The quadcopter's parcel hooks are shut by a servo crank, through one link to each hook. Design that link, the same for both.

Datum: the crank's axis, in the plane of motion. The sizes are for the rear link; the front one lies half a turn round. When shut, the crank's pin is 11 mm out and 5° below level, just past dead centre. The hook's pin is then 35.9 mm out, level with the axis. In this position the link's lower edge must rest on a fixed stop whose top is 5.0 mm below the axis. Opening turns the crank up by 70°, under a roof 14.5 mm above the axis.

Both pins are steel shoulder screws, 4 mm across with 3 mm of free length. If a hook jams half way, the stalled servo puts about 270 N in one link. There is no regular oiling. 40 a year.

The shut position gives the length. The pins are 24.98 mm apart sideways and 0.96 mm in height, so the eyes are 25 mm apart. The same position gives the width: the crank's pin is about 4 mm above the stop, so the link is 8 mm wide with round ends. Fully open, that pin is 10.0 mm up, and the link's edge passes 0.5 mm under the roof.

At 2.5 mm thick it has half a millimetre of side play on the 3 mm shoulders. Beside an eye, 3.9 × 2.5 mm of metal carries 270 N at 28 MPa, which is little for brass.

I choose brass because it runs on steel pins without oil and without separate bushes. The outline is laser-cut. Both eyes are then drilled and reamed to 4.1 mm in one jig, since their spacing decides how far the hooks close.

The model, in CadQuery:

```python
"""Link. The origin is the centre of the crank pin's eye, on one face, not the crank's axis; x runs to the hook pin's eye."""

import cadquery as cq

LINK_L = 25
LINK_W = 8
LINK_T = 2.5
LINK_EYE = 4.1

link = (
    cq.Workplane("XY")
    .center(LINK_L / 2, 0)
    .slot2D(LINK_L + LINK_W, LINK_W)
    .extrude(LINK_T)
    .cut(
        cq.Workplane("XY")
        .pushPoints([(0, 0), (LINK_L, 0)])
        .circle(LINK_EYE / 2)
        .extrude(LINK_T)
    )
)

result = link
```
